- Shuts a pool robot's dry box, which holds its lithium-ion battery, at 3 m depth (0.3 bar), and carries the pump. 30,000 a year.
- Datum: box rim, centreline, midway between axles; y forward, z up (mm).
- Rim: x ±114, y −2 to 128, with a gasket; bosses 7.5 outside it at x ±20, ±60, ±100 and y 20, 72, 110; 3.7 dowel holes at (±121.5, 91), lengthened along x to 4.7 on the left and 3.9 on the right.
- Pump motor, below z 50 at (0, 40): 57 square flange, holes on a 47.14 square, 25 pilot, 8 mm shaft upward through two 20 x 5 seals.
- Its 13 W leave by two metal plates, 57 x 42, against the inside walls.
- Pump duct: foot at z 84, four holes on radius 42. Water enters all round beneath; a 5.6 mm finger must not.
- Charging socket: 14 mm shank, seat at z 117, (−99, 48). Button: 19 mm board with a flat 8.3 from its middle, z 105, (97, 52); a ring of 24.7 bore, welded on round it at z 105, holds its rubber boot.
- M12 feed-through at (45, 108), z 16.
- Board plugs need 10 mm above the rim, y 75 to 120.

The battery below asks for a flame-retardant plastic, and the water for one that creeps and swells little: glass-filled PBT, moulded in one piece so that no joint leaks.

The motor hangs in a dome 74 mm square. Its top is 4 mm thick and sees about 0.31 x 0.03 x 67²/4² = 2.6 MPa. The side walls are 3.45 mm. Through them the two plates pass 13 W at about 2.4 K/W, so they run some 31 K over the walls' wet side. Ribs centre the motor under its seals.

On the dome stand four posts for the duct and 28 bars around the intake, whose gaps narrow to 5.3 mm or less. Socket and button sit on hollow towers, so their leads never meet water. A raised pan makes room for the plugs.

Two moulded pins find the dowel holes before the screws go in. All hollows open up or down, and core pins meet in the towers.

A failing cell gives off litres of gas into a box that holds under 2 litres of air, and can burst it if there is no way out. So the pan's roof has a second 12.2 hole, at (−45, 98), for an M12 relief valve that opens only outward, at about 0.5 bar, with a free way of at least 20 mm². At 0.5 bar the dome's top sees about 4.3 MPa. The valve's 5 mm nut reaches 3 mm into the room for the plugs, at a place where the board has none.

The model, in FreeCAD:

```python
"""Box cover. Shuts the box. The pump's motor hangs in its dome; charging socket and button stand on its towers.
Here z counts from the floor under the robot, so the box's rim lies at z = 112; x and y are those of the brief."""

import math
import FreeCAD as App
import Part
from FreeCAD import Vector

SIDES = (-1, 1)
DRAFT = 0.6
LEAN = math.tan(math.radians(DRAFT))
Z = Vector(0, 0, 1)
SMALL_BOSS = 6.4
CLEAR = 3.9
BOSS = 7.4
HARD_SMALL_PILOT, HARD_PILOT = 2.5, 3  # in glass-filled plastic
PUMP_Y = 40
DUCT_Z = 196
DUCT_BORE = 66
POST_R = 42
GUARD_BARS = 28
PORT_AT, PORT_TOP, PORT_THREAD, PORT_BORE = (-99, 48), 239, 20, 14
COLLAR_L = 10
SOCKET_L = 10
BUTTON_AT, BUTTON_TOP, BUTTON_D, BUTTON_BOARD_D, BUTTON_FLAT, NECK_D, NECK_L = (97, 52), 222, 26.6, 19, 8.3, 24.6, 5
BOX_X = 114
BOX_Y = (-2, 128)
BOX_TOP = 112
BOX_WALL = 4
BOX_CORNER = 12
FLANGE_OUT = 6
BOX_SCREW_OUT = 7.5
BOX_SCREWS = [(x, y) for x in (-100, -60, -20, 20, 60, 100) for y in (BOX_Y[0] - BOX_SCREW_OUT, BOX_Y[1] + BOX_SCREW_OUT)]
BOX_SCREWS += [(s * (BOX_X + BOX_SCREW_OUT), y) for s in SIDES for y in (20, 72, 110)]
DOWELS, DOWEL_D = [(s * (BOX_X + BOX_SCREW_OUT), 91) for s in SIDES], 3.5
COVER_T, DOME_W, DOME_ROOM, DOME_TOP = 4, 74, 67.1, 177.5
PAN_X = 106
PAN_Y = (68, 126)
PAN_TOP = 128
GLAND_AT = (45, 108)
RELIEF_AT = (-45, 98)  # M12 valve that lets out the gas of a failing cell
SHAFT_D, SEAL_OD, SEAL_W = 8, 20, 5
PUMP_FLANGE_Z = 162
PUMP_HOLES = 47.14
PUMP_PILOT = 25
BOARD_T = 1.6


def rod(at, d, length, way=Z):
    return Part.makeCylinder(d / 2, length, Vector(*at), way)


def peg(at, d, length, way=Z):
    """A boss or core pin with draft: it starts at `at`, and is d across at its tip."""
    return Part.makeCone(d / 2 + length * LEAN, d / 2, length, Vector(*at), way)


def pilot_hole(at, d, depth, way=Z):
    """A cored hole for a thread-forming screw, d across at half its depth."""
    return peg(at, d - depth * LEAN, depth, way)


def slab(xs, ys, zs):
    return Part.makeBox(xs[1] - xs[0], ys[1] - ys[0], zs[1] - zs[0], Vector(xs[0], ys[0], zs[0]))


def span(middle, size):
    return middle - size / 2, middle + size / 2


def outline(xs, ys, z, r=0):
    """A rectangle at height z, with corners of radius r."""
    (x0, x1), (y0, y1) = xs, ys
    if not r:
        return Part.makePolygon([Vector(x0, y0, z), Vector(x1, y0, z), Vector(x1, y1, z), Vector(x0, y1, z), Vector(x0, y0, z)])
    return Part.Wire([
        Part.makeLine(Vector(x0 + r, y0, z), Vector(x1 - r, y0, z)),
        Part.makeCircle(r, Vector(x1 - r, y0 + r, z), Z, 270, 360),
        Part.makeLine(Vector(x1, y0 + r, z), Vector(x1, y1 - r, z)),
        Part.makeCircle(r, Vector(x1 - r, y1 - r, z), Z, 0, 90),
        Part.makeLine(Vector(x1 - r, y1, z), Vector(x0 + r, y1, z)),
        Part.makeCircle(r, Vector(x0 + r, y1 - r, z), Z, 90, 180),
        Part.makeLine(Vector(x0, y1 - r, z), Vector(x0, y0 + r, z)),
        Part.makeCircle(r, Vector(x0 + r, y0 + r, z), Z, 180, 270),
    ])


def pad(xs, ys, root, tip, r=0):
    """A block with draft, xs by ys at its root, that narrows to its tip."""
    inset = abs(tip - root) * LEAN
    tip_xs, tip_ys = (xs[0] + inset, xs[1] - inset), (ys[0] + inset, ys[1] - inset)
    return Part.makeLoft([outline(xs, ys, root, r), outline(tip_xs, tip_ys, tip, r - inset if r else 0)], True, True)


def ring_of(r, count, start=0, about=(0, 0)):
    angles = [math.radians(start + k * 360 / count) for k in range(count)]
    return [(about[0] + r * math.cos(a), about[1] + r * math.sin(a)) for a in angles]


def around_pump(shape, count):
    """Copies of a shape, turned about the pump's axis."""
    return [shape.rotated(Vector(0, 0, 0), Z, k * 360 / count).translated(Vector(0, PUMP_Y, 0)) for k in range(count)]


OUTLET_POSTS = ring_of(POST_R, 4, 45, (0, PUMP_Y))


def dowel(x, y):
    r = DOWEL_D / 2
    shank = Part.makeCone(r, r - 0.05, 4, Vector(x, y, BOX_TOP), -Z)
    return shank.fuse(Part.makeCone(r - 0.05, r - 0.8, 1.2, Vector(x, y, BOX_TOP - 4), -Z))


def tower_bore(at, top, d, seat_d, seat_l):
    """The hollow of a tower that is d across: a seat from above, a ledge, and the way for the lead."""
    return peg((*at, BOX_TOP - 1), d - 5.6, top - seat_l - 2 - BOX_TOP + 1).fuse([rod((*at, BOX_TOP), seat_d - 3, top - BOX_TOP), peg((*at, top), seat_d, seat_l, -Z)])


def pump_screws():
    return [(s * PUMP_HOLES / 2, PUMP_Y + k * PUMP_HOLES / 2) for s in SIDES for k in SIDES]


top, seals = BOX_TOP + COVER_T, DOME_TOP - 2 * SEAL_W - 0.5
port_top, port_d = PORT_TOP - COLLAR_L, PORT_THREAD + 0.6

cover = pad(span(0, 2 * (BOX_X + FLANGE_OUT)), (BOX_Y[0] - FLANGE_OUT, BOX_Y[1] + FLANGE_OUT), BOX_TOP, top, BOX_CORNER + FLANGE_OUT)
cover = cover.fuse([peg((x, y, BOX_TOP), BOSS + 1, COVER_T) for x, y in BOX_SCREWS + DOWELS]).removeSplitter()
cover = cover.fuse([dowel(x, y) for x, y in DOWELS]).removeSplitter()
cover = cover.fuse(pad((-PAN_X, PAN_X), PAN_Y, top - 1, PAN_TOP, 8)).removeSplitter()  # room for the main board's plugs
cover = cover.fuse([pad(span(x, 2.4), (BOX_Y[0] + 2, PAN_Y[0] + 2), top - 1, PAN_TOP - 2) for x in (-70, 70)]).removeSplitter()
cover = cover.fuse(pad(span(0, DOME_W), span(PUMP_Y, DOME_W), top - 1, DOME_TOP, 7)).removeSplitter()
cover = cover.fuse([
    peg((*PORT_AT, BOX_TOP), port_d, port_top - BOX_TOP),
    peg((*BUTTON_AT, BOX_TOP), BUTTON_D, BUTTON_TOP - NECK_L - BOX_TOP),
    peg((*BUTTON_AT, BUTTON_TOP - NECK_L), NECK_D, NECK_L),
]).removeSplitter()
cover = cover.fuse([peg((x, y, DOME_TOP - 1), SMALL_BOSS, DUCT_Z - DOME_TOP + 1) for x, y in OUTLET_POSTS]).removeSplitter()
# bars that guard the duct's intake
bar = pad(span(DUCT_BORE / 2 + 1.7, 3), span(0, 2.6), DOME_TOP - 1, DUCT_Z - 0.3)
cover = cover.fuse(around_pump(bar, GUARD_BARS)).removeSplitter()
cover = cover.cut(pad(span(0, DOME_ROOM), span(PUMP_Y, DOME_ROOM), BOX_TOP - 1, DOME_TOP - BOX_WALL, 4))
cover = cover.cut(pad(span(0, 2 * (PAN_X - BOX_WALL)), (PAN_Y[0] + BOX_WALL, PAN_Y[1] - BOX_WALL), BOX_TOP - 1, PAN_TOP - BOX_WALL, 4.5))
cover = cover.cut([
    tower_bore(PORT_AT, port_top, port_d, PORT_BORE, SOCKET_L + 0.2),
    tower_bore(BUTTON_AT, BUTTON_TOP, BUTTON_D, BUTTON_BOARD_D + 0.4, NECK_L),
])
# key for the button board's flat
cover = cover.fuse(slab(span(BUTTON_AT[0], 11), span(BUTTON_AT[1] - BUTTON_FLAT - 1, 1.8), span(BUTTON_TOP - NECK_L, 2 * BOARD_T - 0.4))).removeSplitter()
cover = cover.fuse(peg((0, PUMP_Y, DOME_TOP - 1), SEAL_OD + 6.4, DOME_TOP - 1 - seals + 2.5, -Z)).removeSplitter()
# ribs that centre the motor under the seals
rib = pad((SEAL_OD / 2 + 2, PUMP_PILOT / 2 + 3.5), span(0, 2.4), DOME_TOP - 1, PUMP_FLANGE_Z + 0.3)
cover = cover.fuse(around_pump(rib, 4)).removeSplitter()
cover = cover.cut(peg((0, PUMP_Y, PUMP_FLANGE_Z), PUMP_PILOT + 0.1, seals - 2.5 - PUMP_FLANGE_Z))
cover = cover.fuse([peg((x, y, DOME_TOP - 1), BOSS, DOME_TOP - 1 - PUMP_FLANGE_Z, -Z) for x, y in pump_screws()]).removeSplitter()
cover = cover.cut([
    rod((0, PUMP_Y, seals - 3), SHAFT_D + 2, 2 * SEAL_W),
    rod((0, PUMP_Y, seals), SEAL_OD, 2 * SEAL_W - 0.4),
    Part.makeCone(SEAL_OD / 2, SEAL_OD / 2 + 0.4, 1, Vector(0, PUMP_Y, seals + 2 * SEAL_W - 0.4)),
])
cover = cover.cut([pilot_hole((x, y, PUMP_FLANGE_Z), HARD_PILOT, 12.6) for x, y in pump_screws()])
cover = cover.cut([pilot_hole((x, y, DUCT_Z), HARD_SMALL_PILOT, 17, -Z) for x, y in OUTLET_POSTS])
cover = cover.cut([rod((x, y, BOX_TOP), CLEAR, COVER_T) for x, y in BOX_SCREWS] + [rod((*at, PAN_TOP), 12.2, BOX_WALL + 1, -Z) for at in (GLAND_AT, RELIEF_AT)])

result = cover.removeSplitter()
Part.show(result)
```
